We need the outboard half of a gearbox that is also the swing arm of a robot's left wheel. Datum: wheel axis on the joint plane; u toward the motor, v down, z outboard, in mm.

- Axle bush: 11 across, knurled over the 8 next to its flange, which seats at z 18.
- Gear pins, 3 across: at u 27.6, ending at z 11, and u 45.6, ending at z 14. Their gears reach radius 14.8 up to z 4.9, and 13.6 up to z 9.7. The axle's gear has radius 22.1, below z 0.
- Motor: u 61.85, face at z 12.5, boss 8, M3 holes at v ±8.5.
- Pivot: u 74.8, v 29.1, in an 8.2 seat from z 14.7 to 18.7.
- Stop above u -6.1, v -28: 55 N.
- Spring hook: u 84.1, v -15.1, about 15 N.
- The lid closes from inboard.

Wheel load is 65 N, with 45 N sideways at radius 36. Grease inside; 2,000 a year.

The gears mesh only if this shell holds their centres under the wheel's load, so it is glass-filled nylon, moulded with 2 mm walls and 1° of draft. The outline is a tapered link round axle and motor, with a branch to the pivot.

The bush sits in a tube that runs from the joint plane out to z 18. Only its outer 8 mm, at 10.94 mm, grips the knurl; the rest is relieved, so the bush presses in straight. The pins go into 2.97 mm seats, and the one that ends at z 14 gets a boss outside the wall.

The trunnion steps to 8 mm at z 14.4, which leaves 0.3 mm beside its seat, and is cored to avoid a thick lump. Three ears take the lid's 2.2 mm tapping screws. The ear at the stop is 8 mm deep and 7 mm round, so it serves as the stop's contact too. Another carries a 2.5 mm lug with a 2.4 mm hole for the spring.

The part in build123d (millimetres):

```python
"""Left case."""

from math import acos, cos, degrees, radians, sin, tan
from build123d import *

DRAFT = 1.0
DEEP_DRAFT = 0.6
CLEAR = 3.2
SMALL_PILOT = 1.7
EDGE = 0.3  # chamfers and lead-ins
WHEEL_D = 72
AXLE_Z = WHEEL_D / 2
ARM_TILT = 17
ARM_HALF = 12.5
ARM_WALL = 2
ARM_CORNER = ARM_WALL / 2
STAGES = [(0.8, 54, 15), (0.6, 48, 12), (0.5, 53, 12)]  # module, wheel, pinion, from the axle on: 63.6 to 1
SHAFTS = [sum(m * (wheel + pinion) / 2 for m, wheel, pinion in STAGES[:k]) for k in range(4)]
SECOND_U, FIRST_U, MOTOR_U = SHAFTS[1:]
AXLE_END_R, MOTOR_END_R = 25.6, 15
PIVOT, TRUNNION_D, TRUNNION_END, TRUNNION_STEP = (-80, 30), 8, 18.5, 14.4
EARS = [(14, 61), (-28.5, 19), (-76.5, 59.3)]
EAR_D = 7
SPRING_EYE = (-76, 75)
SPRING_LUG = (6.4, 2.5)
PIN_L = 22
PIN_FOOT = (-11, -8)
GEAR_SEAT = 2.97
SECOND_Z = (-7.7, 0.3, 4.9)
FIRST_Z = (0, 5.7, 9.7)
BUSH_D = 11
BUSH_L = 18
BUSH_SEAT = 8
MOTOR_BOSS = 8
MOTOR_HOLES = [(0, 8.5), (0, -8.5)]
CUT = Mode.SUBTRACT


def on_arm(y, z):
    """The brief's u and v of a spot given in the robot's side view: y to the rear of the axle, z up from the floor."""
    c, s = cos(radians(ARM_TILT)), sin(radians(ARM_TILT))
    return -y * c + (z - AXLE_Z) * s, -y * s - (z - AXLE_Z) * c


def link(a, ra, b, rb):
    """Two circles and the tangents between them."""
    a, b = Vector(a), Vector(b)
    along, lean = (b - a).normalized(), degrees(acos((ra - rb) / (b - a).length))
    left, right = along.rotate(Axis.Z, lean), along.rotate(Axis.Z, -lean)
    with BuildSketch() as sketch:
        with BuildLine():
            ThreePointArc(a + left * ra, a - along * ra, a + right * ra)
            Line(a + right * ra, b + right * rb)
            ThreePointArc(b + right * rb, b + along * rb, b + left * rb)
            Line(b + left * rb, a + left * ra)
        make_face()
    return sketch.sketch


def lean(height, draft=DRAFT):
    return abs(height) * tan(radians(draft))


def level(shape, z):
    """The face of a shape that lies at the height z."""
    return shape.faces().filter_by(Plane.XY).sort_by(lambda face: abs(face.center().Z - z))[0]


def blended(solid, z, radius):
    return solid.fillet(radius, level(solid, z).edges()) if radius else solid


class Drafted(BasePartObject):
    """A sketch extruded from z0 to z1, up or down, that narrows by the draft as it goes; blend rounds its edges at z1."""

    def __init__(self, sketch, z0, z1, draft=DRAFT, mode=Mode.ADD, blend=0):
        way = Vector(0, 0, z1 - z0)
        solid = Solid.extrude(sketch.face().moved(Pos(0, 0, z0)), way)
        if draft:
            solid = solid.draft([face for face in solid.faces() if abs(face.normal_at().Z) < 0.5], Plane((0, 0, z0), z_dir=way), draft)
        super().__init__(blended(solid, z1, blend), mode=mode)


class Boss(BasePartObject):
    """A round boss or cored hole, d across at z0, that narrows toward z1."""

    def __init__(self, d, z0, z1, draft=DRAFT, mode=Mode.ADD, blend=0):
        plane, height = Plane((0, 0, z0), (1, 0, 0), (0, 0, z1 - z0)), abs(z1 - z0)
        solid = Solid.make_cone(d / 2, d / 2 - lean(height, draft), height, plane) if draft else Solid.make_cylinder(d / 2, height, plane)
        super().__init__(blended(solid, z1, blend), mode=mode)


class Rod(Boss):
    """A plain cylinder or hole."""

    def __init__(self, d, z0, z1, mode=Mode.ADD):
        super().__init__(d, z0, z1, 0, mode)


class LeadIn(Boss):
    """The chamfer at the mouth of a hole that runs up (1) or down (-1) from z."""

    def __init__(self, d, z, way):
        super().__init__(d + 2 * EDGE, z, z + way * 2 * EDGE, 45, CUT)


def gearbox_plan(inset):
    with BuildSketch() as plan:
        add(link((0, 0), AXLE_END_R, (MOTOR_U, 0), MOTOR_END_R))
        add(link((MOTOR_U, 0), MOTOR_END_R - 4, on_arm(*PIVOT), 6.5))
        fillet(plan.vertices().sort_by_distance((MOTOR_U - 6, 16))[0], 4)
        fillet(plan.vertices().sort_by_distance((MOTOR_U + 12, 9))[0], 4)
        if inset:
            offset(amount=-inset)
    return plan.sketch


def gearbox_half(way, ear):
    """One shell of the gearbox, with its trunnion and ears; way is 1 outboard and -1 inboard."""
    inner = way * (ARM_HALF - ARM_WALL)
    with BuildPart() as half:
        Drafted(gearbox_plan(0), 0, way * ARM_HALF, blend=ARM_CORNER + ARM_WALL)
        for spot in (Vector(on_arm(*at)) for at in EARS):
            root = Vector(min(max(spot.X, 0), MOTOR_U), 0)
            Drafted(link(spot, EAR_D / 2, spot + (root - spot).normalized() * 6, EAR_D / 2), 0, way * ear)
        Drafted(gearbox_plan(ARM_WALL), 0, inner, mode=CUT, blend=ARM_CORNER)
        with Locations(on_arm(*PIVOT)):
            Boss(TRUNNION_D + 2.4 + 2 * lean(ARM_WALL), inner, way * TRUNNION_STEP)
            Boss(TRUNNION_D, way * TRUNNION_STEP, way * TRUNNION_END)
            Boss(4.4, 0, way * (TRUNNION_END - 1.8), mode=CUT)
    return half.part


inner, eye = ARM_HALF - ARM_WALL, on_arm(*SPRING_EYE)
with BuildPart() as case:
    add(gearbox_half(1, 8))
    Drafted(link(eye, SPRING_LUG[0] / 2, on_arm(*EARS[2]), EAR_D / 2 - 0.4), 0, SPRING_LUG[1], 0)
    with Locations(eye):
        Rod(2.4, 0, ARM_HALF, CUT)
    # seat of the axle's bush
    Boss(BUSH_D + 4.4, inner, 0)
    Boss(BUSH_D + 4.4, ARM_HALF, BUSH_L)
    Rod(BUSH_D - 0.06, 0, BUSH_L, CUT)
    Boss(BUSH_D + 0.25, 0, BUSH_L - BUSH_SEAT, DEEP_DRAFT, CUT)
    LeadIn(BUSH_D, BUSH_L, -1)
    # seats of the gear pins
    with Locations((SECOND_U, 0)):
        Boss(6.2, inner, SECOND_Z[2] + 0.2)
        Rod(GEAR_SEAT, 0, PIN_FOOT[0] + PIN_L, CUT)
        LeadIn(GEAR_SEAT, SECOND_Z[2] + 0.2, 1)
    with Locations((FIRST_U, 0)):
        Boss(6.2, inner, FIRST_Z[2] + 0.2)
        Boss(6.2, ARM_HALF, PIN_FOOT[1] + PIN_L + 1.3)
        Rod(GEAR_SEAT, 0, PIN_FOOT[1] + PIN_L, CUT)
        LeadIn(GEAR_SEAT, FIRST_Z[2] + 0.2, 1)
    # motor face
    with Locations((MOTOR_U, 0)):
        Rod(MOTOR_BOSS + 0.1, 0, ARM_HALF, CUT)
        with Locations(MOTOR_HOLES):
            Rod(CLEAR, inner, ARM_HALF, CUT)
    with Locations([on_arm(*at) for at in EARS]):
        Rod(SMALL_PILOT, 0, ARM_HALF, CUT)

result = case.part
```
